A vending machine has a glowing ticket-shaped outline on its front, cut as slots through the skin over an area of 593 x 245 mm. Inside it a candy is cut in the same way, with its upper and lower lines 59 to 75 mm from mid-height. Behind it lies an opal sheet of 620 x 300 mm. Needed: the housing that holds the lamps behind that sheet.

- Datum: centre of the opal sheet's back face.
- Six M4 studs come through the sheet at x = 0 and ±280, y = ±140 mm, with about 9 mm of thread left.
- Two light bars, each 500 x 20 x 10 mm and 0.12 kg, have M3 threads in their backs, 460 mm apart. They shine toward the sheet.
- Cables pass 45 mm behind the sheet.
- Light should spread evenly and not be lost inside.
- Dry, indoors; 300 a year.

The load is two light bars, so 1 mm DC01 is enough. A hat section does the work with four folds: two flanges on the opal sheet and a trough between them.

The trough is 249 mm wide inside, which clears the 245 mm outline, and runs the sheet's full 620 mm. It is 32 mm deep, so the faces of the 10 mm lamps are 22 mm from the sheet. Its back stays 12 mm short of the cables. Lamps at y = ±55 mm divide the width; whether the outline glows evenly is to be tested. The candy's upper and lower lines lie within 20 mm of a lamp's middle line and the ticket's long lines about 62 mm away, so the candy may outshine the ticket.

White powder coat reflects stray light toward the front. Open ends would save two folds, but they would let light out into the cabinet, which the brief rules out: two holes of 249 x 32 mm, together a tenth of the trough's open front. So each end has a flap 244 mm wide, folded from the trough's back to 1 mm short of the sheet. The lamps lie on the back and their leads leave close to it, so a notch 8 mm wide in line with each lamp runs from the flap's free edge right through the fold. The leads are laid in from the front, and with notches at both ends the box fits either way round. The gaps that remain are together about 1.2% of the open front. The stud holes are 5.5 mm, for play on six welded studs.

CAD program (build123d, mm):

```python
"""Light box."""

import math
from collections import namedtuple
from build123d import *

Z = Vector(0, 0, 1)
CLEAR = {3: 3.4, 4: 4.5, 5: 5.5, 6: 6.6, 8: 9.0, 12: 13.0}


def corners(w, h, centre=(0, 0)):
    """The corners of a rectangle; its two ends if one side is 0."""
    return list(dict.fromkeys((centre[0] + i * w / 2, centre[1] + j * h / 2) for i in (-1, 1) for j in (-1, 1)))


def size(span):
    return span[1] - span[0]


T = 1.5
MOTIF_H = 235
DIFFUSER = (620, 300)
LIGHT_BOX_DEEP = 32
DIFFUSER_STUDS = [(x, z) for x in (-280, 0, 280) for z in (-140, 140)]
Unit = namedtuple("Unit", "size holes screw")  # a bought box with tapped holes in its base, or with ears beside it
LAMP = Unit((500, 20, 10), (460, 0), 3)
BOX_LAMPS = [(0, -55), (0, 55)]
LEAD_NOTCH = 8  # in the end flaps, in line with each lamp


def strip(path, t=T):
    """The section of a folded sheet: one face follows the path, and the metal lies to its left. A third number is a fold's inside radius."""
    points = [Vector(p[0], p[1]) for p in path]
    ways = [(b - a).normalized() for a, b in zip(points, points[1:])]
    sides = []
    for out in (0, t):
        edges, here = [], points[0] + Z.cross(ways[0]) * out
        for corner, given, u, v in zip(points[1:], path[1:], ways, ways[1:]):
            hand = math.copysign(1, u.cross(v).Z)
            r = (given[2] if len(given) > 2 else t) + t * (hand > 0)
            centre = corner - u * r * math.tan(math.radians(u.get_angle(v)) / 2) + Z.cross(u) * r * hand
            arc = [centre - Z.cross(w) * (r * hand - out) for w in (u, (u + v).normalized(), v)]
            edges += [Edge.make_line(here, arc[0]), Edge.make_three_point_arc(*arc)]
            here = arc[2]
        sides.append([*edges, Edge.make_line(here, points[-1] + Z.cross(ways[-1]) * out)])
    ends = [Edge.make_line(p, p + Z.cross(w) * t) for p, w in ((points[0], ways[0]), (points[-1], ways[-1]))]
    return Face(Wire([*sides[0], *sides[1], *ends]))


def sweep_along(face, plane, span, mode=Mode.ADD):
    """Extrudes a section that is drawn on a plane, from one distance off that plane to another."""
    extrude(plane.offset(span[0]) * face, size(span), dir=plane.z_dir, mode=mode)


def pierce(points, way, d, depth):
    """Round holes from each point along a way."""
    add([Solid.make_cylinder(d / 2, depth, Plane(Vector(p), z_dir=way)) for p in points], mode=Mode.SUBTRACT)


SIDE = Plane.YZ  # for the box's cross-section: (y, z)
LENGTHWISE = Plane.XZ  # for the section through its end flaps: (x, z)

with BuildPart() as box:
    edge, y = DIFFUSER[1] / 2, MOTIF_H / 2 + 7
    path = [(-edge, 0), (-y, 0), (-y, LIGHT_BOX_DEEP), (y, LIGHT_BOX_DEEP), (y, 0), (edge, 0)]
    sweep_along(strip(path, 1), SIDE, (-DIFFUSER[0] / 2, DIFFUSER[0] / 2))
    # The back's ends are cut away and folded down as flaps; a relief of 1 mm frees them from the walls' folds, and the notches part each in three.
    end, half, lamp, notch = DIFFUSER[0] / 2, y - 2.5, BOX_LAMPS[1][1], LEAD_NOTCH / 2
    with Locations((-end, 0, LIGHT_BOX_DEEP), (end, 0, LIGHT_BOX_DEEP)):
        Box(6, 2 * half + 2, 4, mode=Mode.SUBTRACT)
    flaps = strip([(1 - end, 1), (1 - end, LIGHT_BOX_DEEP), (end - 1, LIGHT_BOX_DEEP), (end - 1, 1)], 1)
    for span in ((-half, -lamp - notch), (notch - lamp, lamp - notch), (lamp + notch, half)):
        sweep_along(flaps, LENGTHWISE, span)
    pierce(DIFFUSER_STUDS, Z, 5.5, 1)
    pierce([(*p, LIGHT_BOX_DEEP) for spot in BOX_LAMPS for p in corners(*LAMP.holes, spot)], Z, CLEAR[LAMP.screw], 1)

result = box.part
```
